This cover closes the front of a three-pole 250 A breaker. x and y run from the middle, y toward the line end; z from the panel.
- Base: rim 107 x 165 mm at z 44, tongues 1.7 x 3 mm; screws at ±17.5, ±71
- From the front: M4 panel screws at ±17.5, ±63; M8 terminal bolts at x 0 and ±35, y ±73
- Arc chute per pole: 27 mm wide, y 27.6 to 54.7, top z 60; gas leaves at the line end, through a vent screen 25.2 mm wide and 1 mm thick, at y 58.3, top z 60
- Contact arms, 6 mm thick, stop at y 24.1, z 48.4, tilted 22.2°
- Crossbar: 12 mm thick, at y −11, z 30; the mechanism's frame holds it down, but its seats in the base's walls between poles are open to the front, so this cover must fill them above it
- Mechanism: 38 mm wide, y −49 to 21
- Handle skirt: 17.4 mm wide, reaches y 33.6, z 64.2
- Button stem: 3.7 mm, at −25.2, −34
- Face cover seats at z 72, over two accessories, 25 x 35 x 14 mm, at ±35, −6; its four 3.5 mm tapping screws, at ±48.75, ±54.5, bite into this cover and reach z 62.5
- 35 kA faults, 8 kV impulse
- 100,000 a year

Three arcs burn behind this cover, so it must insulate and keep its shape when hot. I compression mould it in BMC, a thermoset, which does not melt. Every pocket opens toward the base or the front, so the tool needs no side cores.

The arc chambers are 28.6 mm wide at the rim. At 35 mm pitch that leaves 6.4 mm of wall between poles. Grooves 3.4 mm deep lap over the base's tongues, so gas finds no straight way past them.

A barrier parts each chamber from the mechanism. The arms pass it in 9 mm slots, whose tilted ends are also their stops. A ridge at z 60.3 holds each chute down with 0.3 mm of play, and a 19 x 14 mm window lets gas out at the line end.

The handle's skirt ends in a blind pocket with a 1.8 mm floor; an open slot there would lead the arc to the hand.

The model, in CadQuery:

```python
"""Main cover."""

import cadquery as cq
from math import atan2, copysign, cos, degrees, dist, radians, sin, tan

WIDTH, LENGTH, PITCH, DRAFT = 107, 165, 35, 1
POLES = (-PITCH, 0, PITCH)
SIDES = (-1, 1)
BASE_TOP = 44
DECK = 72
BAY_W, BAY_Y, BAY_R = 19.7, 61.3, 3.5  # terminal bays of the covers, at the base's rim
GROOVE_MOUTH, GROOVE_W, GROOVE_DEPTH = 3, 4.8, 5  # dovetails for phase barriers
MOUNT = (35, 126)
WELL_D = 8.8
COVER_SCREWS, FACE_SCREWS = (35, 142), (97.5, 109)
CHANNEL_W, CHAMBER_W, CHANNEL_Y, TRENCH_W = 25.2, 28.6, 55.3, 23.5
WORKS = (39, 71)
WORKS_Y = -14
BARRIER_Y = WORKS_Y + WORKS[1] / 2
ARM_SLOT = 9
LIP_W, LIP_H, LIP_Y = 1.7, 3, 49
SCREEN_Y = 58.3
SCREEN_GROOVE = (26.2, 2)
VENT = (19, 14)
SHUT_OFF = 3
ARM_PIVOT = (-15, 23)
ARM_NOSE = (28, 34)
WIPE = 3.3  # degrees of the arm in the crossbar; the pivots' play takes a third of it
CHUTE_Y = (27, CHANNEL_Y)
CHUTE_Z = (22.5, 60)
CHUTE_MID = sum(CHUTE_Y) / 2
PLAY = 0.15
CROSSBAR = (-11, 30)
LATCH = (-26, 50)
CROSSBAR_R = 6
OPENING = 25.5
SKIRT_W = 17.4
STEM = (-25.2, -34)
STEM_GUIDE = 53.5


def polar(start, length, angle):
    return (start[0] + length * cos(radians(angle)), start[1] + length * sin(radians(angle)))


def heading(start, end):
    return degrees(atan2(end[1] - start[1], end[0] - start[0]))


def turned(point, centre, angle):
    return polar(centre, dist(centre, point), heading(centre, point) + angle)


def opened(point):
    """Where a point of a contact arm lies with the contacts fully open."""
    return turned(turned(point, ARM_PIVOT, -WIPE), CROSSBAR, OPENING)


def outline(corners, level, inset):
    """A clockwise polygon with rounded corners (x, y, radius), moved inward by the inset."""
    arcs = []
    for before, corner, after in zip(corners[-1:] + corners[:-1], corners, corners[1:] + corners[:1]):
        radius = corner[2]
        point = cq.Vector(corner[0], corner[1], level)
        back = (cq.Vector(before[0], before[1], level) - point).normalized()
        ahead = (cq.Vector(after[0], after[1], level) - point).normalized()
        middle = (back + ahead).normalized()
        half_angle = back.getAngle(ahead) / 2
        reach = radius / tan(half_angle)
        centre = point + middle * (radius / sin(half_angle))
        # outer corners get tighter, inner corners wider
        scale = 1 - copysign(inset, back.cross(ahead).z) / radius
        arcs.append([centre + (p - centre) * scale
                     for p in (point + back * reach, centre - middle * radius, point + ahead * reach)])
    edges = []
    for arc, following in zip(arcs, arcs[1:] + arcs[:1]):
        edges += [cq.Edge.makeThreePointArc(*arc), cq.Edge.makeLine(arc[2], following[0])]
    return cq.Wire.assembleEdges(edges)


def drafted(places, size, start, end, radius=0.7, draft=DRAFT):
    """Pockets or ribs that narrow from the level start to the level end."""
    sketch = cq.Sketch().rect(*size)
    if radius:
        sketch = sketch.vertices().fillet(radius + abs(end - start) * tan(radians(draft))).reset()
    return (
        cq.Workplane("XY", origin=(0, 0, start))
        .pushPoints(places)
        .placeSketch(sketch)
        .extrude(end - start, taper=draft)
    )


def lanes(xs, width, ys, start, end, radius=0, draft=DRAFT):
    """Drafted pockets or ribs at each x, between two y."""
    return drafted([(x, sum(ys) / 2) for x in xs], (width, ys[1] - ys[0]), start, end, radius, draft)


def cored(places, diameter, start, end, draft=DRAFT):
    """Round holes or bosses that narrow from the level start to the level end."""
    return (
        cq.Workplane("XY", origin=(0, 0, start))
        .pushPoints(places)
        .circle(diameter / 2)
        .extrude(end - start, taper=draft)
    )


def four(spacing, x=0):
    return [(x + i * spacing[0] / 2, j * spacing[1] / 2) for j in SIDES for i in SIDES]


def pair(x, *ys):
    return [(s * x, y) for s in SIDES for y in ys]


def poles(*ys):
    return [(x, y) for y in ys for x in POLES]


OUTER = (-PITCH, PITCH)


def case_plan(level):
    """The case at a level above the base's rim: barrier grooves and terminal bays."""
    end, root = LENGTH / 2, LENGTH / 2 - GROOVE_DEPTH
    flank = [(PITCH / 2 - GROOVE_MOUTH / 2 + 0.2, end, 1.1), (PITCH / 2 - GROOVE_W / 2, root, 0.2)]
    half = [(BAY_W / 2, BAY_Y, BAY_R), (BAY_W / 2, end, 1.3)] + flank
    pole = [(-x, y, r) for x, y, r in reversed(half)] + half
    top = [(-WIDTH / 2, root, 1.3), *[(p + x, y, r) for p in POLES for x, y, r in pole], (WIDTH / 2, root, 1.3)]
    return outline(top + [(x, -y, r) for x, y, r in reversed(top)], level, (level - BASE_TOP) * tan(radians(DRAFT)))


roof, trap = DECK - 2.5, CHUTE_Z[1] + 0.3
cover = cq.Workplane(obj=cq.Solid.makeLoft([case_plan(BASE_TOP), case_plan(DECK)], True))

# pole channels; arc chambers, shut toward the mechanism and vented at the line end
cover = (
    cover.cut(lanes(POLES, TRENCH_W, (-CHANNEL_Y, BARRIER_Y), BASE_TOP, roof))
    .cut(lanes(POLES, CHAMBER_W, CHUTE_Y, BASE_TOP, roof))
    .union(drafted(poles(CHUTE_MID + 3), (CHAMBER_W + 1, 3), roof, trap, radius=0))
    .cut(drafted(poles(SCREEN_Y), SCREEN_GROOVE, BASE_TOP, trap, radius=0))
    .cut(drafted(poles(SCREEN_Y), (VENT[0], 14), BASE_TOP, BASE_TOP + VENT[1], radius=0, draft=SHUT_OFF))
)

# the arms stop at the ends of these slots, switched off or blown open
tilt = radians(OPENING - WIPE)
above_arms = (
    cq.Workplane(cq.Plane(origin=(0, *opened(ARM_NOSE)), xDir=(1, 0, 0), normal=(0, -sin(tilt), cos(tilt))))
    .rect(WIDTH, LENGTH)
    .extrude(DECK)
)
cover = cover.cut(lanes(POLES, ARM_SLOT, (BARRIER_Y - 1, CHUTE_Y[0] + 1), BASE_TOP, trap).cut(above_arms))

# room for the mechanism; the handle's skirt ends in a blind pocket over the arc chamber
cover = (
    cover.cut(drafted([(0, WORKS_Y)], WORKS, BASE_TOP, roof, radius=0))
    .cut(lanes([0], WORKS[0], (LATCH[0], BARRIER_Y), BASE_TOP, DECK))
    .cut(lanes([0], SKIRT_W + 2, (-40, 0), roof, DECK))
    .union(lanes([0], SKIRT_W + 6, (BARRIER_Y + 1, 38.5), roof, trap))
    .cut(lanes([0], SKIRT_W + 2, (BARRIER_Y + 3.5, 35.5), DECK, trap + 1.8, radius=0.7))
)

# lap joint on both sides of the outer poles, stepped round the mechanism and the arc chambers
for x, ys in (((WORKS[0] + LIP_W) / 2, (-LIP_Y - PLAY, CHUTE_Y[0] - 1 + PLAY)),
              (PITCH - (CHAMBER_W + LIP_W) / 2, (BARRIER_Y + 2 - PLAY, LIP_Y + PLAY))):
    cover = cover.cut(lanes([p + s * (PITCH - x) for p in OUTER for s in SIDES],
                            LIP_W + 2 * PLAY, ys, BASE_TOP, BASE_TOP + LIP_H + 0.4))

# tongues over the crossbar, accessory pockets and the button's guide
cover = (
    cover.union(drafted(pair(WORKS[0] / 2 + 1.45, CROSSBAR[0]), (2.7, 2 * CROSSBAR_R),
                        BASE_TOP + LIP_H + 1, CROSSBAR[1] + CROSSBAR_R + 0.3, radius=0))
    .union(drafted(pair(PITCH, -6), (CHANNEL_W + 2, 45), roof, STEM_GUIDE))
    .cut(drafted(pair(PITCH, -6), (28, 40), DECK, STEM_GUIDE + 2.5, radius=2))
    .union(drafted([(STEM[0] + 0.5, STEM[1] + 1.5)], (9, 11), roof, STEM_GUIDE))
    .cut(cored([STEM], 4.1, DECK, STEM_GUIDE, draft=0.6))
    .union(cored(four(FACE_SCREWS), 7.6, roof, trap))
    .cut(cored(four(FACE_SCREWS), 2.9, DECK, trap + 1.5, draft=0))
    .cut(cored(four(MOUNT), WELL_D, BASE_TOP, DECK, draft=0.55))
    .cut(cored(four(COVER_SCREWS), 4.9, BASE_TOP, DECK, draft=0.55))
)

result = cover
```
